- Carries water and dirt from a pool cleaner's valve up into the hose: up to 100 L/min.
- Datum: the seat in the valve's soft cuff, lengths upward. The cuff is 24.8 mm inside, with a bead 0.4 mm high from 10 to 13.
- A locating ring holds the tube with three spring claws. Their crest is 25 mm across; they are 3.5 mm high, from 66.6 up. The ring is pushed on from the top end.
- An outer tube surrounds it, 28.8 mm inside at its tip, at 190.2. Three ribs there leave 26.3 mm. Suction must pass between the two tubes.
- It should end 50 to 100 mm beyond that tip, inside the hose.
- People may tug the head by it with 150 N.
- Chlorine, grit. 30,000 a year.

This is a plain long tube, so it is cut from extruded PP pipe, 26 x 1.5 mm. Moulding it would need a slender core of more than 260 mm for no gain in shape.

The 26 mm outside runs with 0.15 mm of play between the outer tube's ribs and stretches the cuff by 0.6 mm on the radius. The 23 mm bore carries 100 L/min at 4 m/s.

The lathe faces both ends and cuts two grooves. One takes the cuff's bead. The other, 3.8 mm wide and 0.5 mm deep, takes the claws and leaves 1 mm of wall: 75 mm², or 2 MPa at 150 N.

Both ends have a 0.8 mm chamfer outside. That brings the end down to 24.4 mm, under the claws' 25 mm crest, so the tube spreads them as the ring goes on. It is 262 mm long and ends 72 mm beyond the outer tube.

The part in FreeCAD (millimetres):

```python
"""Inner tube."""

import FreeCAD as App
import Part
from FreeCAD import Vector

S_SEAT = 44  # the shoulder in the body that keeps the inlet plate in
S_BODY_TOP = 229
S_INNER_TIP = 431
FIT = 0.15
CARTRIDGE_FLANGE_T = 4
SEAT_PLAY, WASHER_T = 0.8, 1.4  # the cartridge, which houses the valve, rests its flange on a thrust washer, so its far end stays off the body's shoulder
CLAW_H = 3.5
LOCATOR_GRIP = 0.5
S_PLATE = S_SEAT + SEAT_PLAY
S_OUTER = S_BODY_TOP + WASHER_T + CARTRIDGE_FLANGE_T
S_CLAW = S_OUTER + 1  # just above the cartridge's mouth
MOUTH_R = 15
MOUTH_FLANGE_T = 6
PASSAGE = [(20, MOUTH_R, MOUTH_R, MOUTH_R), (40, 17, 10.5, 9), (64, 18.5, 6, 5.2), (88, 19.3, 3, 2.8), (98, 19.3, 3, 2.8), (113, 16, 7.5, 6.5), (128, 11.5, 11.5, 11.5)]
S_DIAPHRAGM = S_PLATE - MOUTH_FLANGE_T
INNER_D, INNER_WALL, INNER_CHAMFER = 26, 1.5, 0.8  # it stands out of the outer tube and reaches into the hose; its chamfer spreads the locating ring's claws
S_INNER = S_DIAPHRAGM + PASSAGE[-1][0] + 2
GROOVE_Z, GROOVE_W, GROOVE_DEPTH = 10, 3, 0.4  # takes the bead in the diaphragm's cuff


def outline(points):
    """A closed polygon on the XZ plane."""
    corners = [Vector(x, 0, z) for x, z in points]
    return Part.Face(Part.makePolygon(corners + corners[:1]))


def inner_grooves():
    """Start, width and depth of the groove for the diaphragm's bead, and of that for the locating ring."""
    return [(GROOVE_Z, GROOVE_W, GROOVE_DEPTH), (S_CLAW - FIT - S_INNER, CLAW_H + 2 * FIT, LOCATOR_GRIP)]


outer, inner, length = INNER_D / 2, INNER_D / 2 - INNER_WALL, S_INNER_TIP - S_INNER
grooves = [p for z, wide, deep in inner_grooves() for p in ((outer, z), (outer - deep, z), (outer - deep, z + wide), (outer, z + wide))]
profile = outline([(inner, 0), (outer - INNER_CHAMFER, 0), (outer, INNER_CHAMFER), *grooves, (outer, length - INNER_CHAMFER), (outer - INNER_CHAMFER, length), (inner, length)])
tube = profile.revolve(Vector(0, 0, 0), Vector(0, 0, 1), 360)

result = tube
Part.show(result)
```
